Seal between a motor's plastic rear cover and the machined metal face it screws to. Everything is measured from the motor's axis.

- The cover's rim is an octagon, 168 mm across flats. Its sealing wall lies between 150 and 156 across flats.
- In all eight corners that wall curves inward round a point 85.5 mm from the axis. Its inner side has a radius of 10.5 mm there, or 11.5 at every other corner.
- At the four corners with the smaller radius, stops 9.6 mm across and 1.0 mm high surround the screws and set the closed gap.
- At the other four, recesses in the metal reach in to 78 mm.
- Coolant spray, oil mist, motor heat. The cover comes off for service.
- 6,000 a year.

The closed gap is 1.0 mm and the cover is plastic, so the seal must close under little force. I use closed-cell nitrile sponge, 1.5 mm thick, which is squeezed by a third and stands oil. A steel-rule die cuts it flat from sheet.

The outside follows the rim. The inside is 148 mm across flats, with 12.5 mm curves in the corners, so it stands at least 1 mm in past the cover's wall and still seals if it shifts a little. At the recesses the wall and the metal share about 4 mm of width, and the sponge covers all of it.

Round the stops I cut slots 10.4 mm wide that open outward. Closed holes of that size would break through the octagon's sides, which lie only 5.0 mm from the screws' centres. The seal line runs inside the slots, where 7 mm of width is left.

The part in build123d (millimetres):

```python
"""Cap gasket."""

from build123d import *

BOLT_R = 85.5  # screws and recesses are centred here, in the corners of the octagon
TIE_ANGLE, SCREW_ANGLE = 22.5, 67.5  # first recess in the metal; first screw of the cover
FOAM_T = 1.5
STOP_D = 9.6
CAP_RIM = 168
CAP_BODY = 156
CAP_WALL, SEAL_WALL = 3, 4  # the second is the wall at the recesses in the metal
FOAM_LAP = 1  # the gasket stands in past the wall by more than it can shift
FLUTE_R = 7.5  # room for the screw heads in the corners


def octagon(flats):
    with BuildSketch() as shape:
        RegularPolygon(flats / 2, 8, major_radius=False, rotation=22.5)
    return shape.sketch


with BuildPart() as gasket:
    with BuildSketch() as flat:
        add(octagon(CAP_RIM))
        with PolarLocations(BOLT_R + 7, 4, SCREW_ANGLE):
            SlotCenterToCenter(14, STOP_D + 0.8, mode=Mode.SUBTRACT)
        with BuildSketch(mode=Mode.SUBTRACT):
            add(octagon(CAP_BODY - 2 * (CAP_WALL + FOAM_LAP)))
            with PolarLocations(BOLT_R, 8, TIE_ANGLE):
                Circle(FLUTE_R + SEAL_WALL + FOAM_LAP, mode=Mode.SUBTRACT)
    extrude(amount=FOAM_T)

result = gasket.part
```
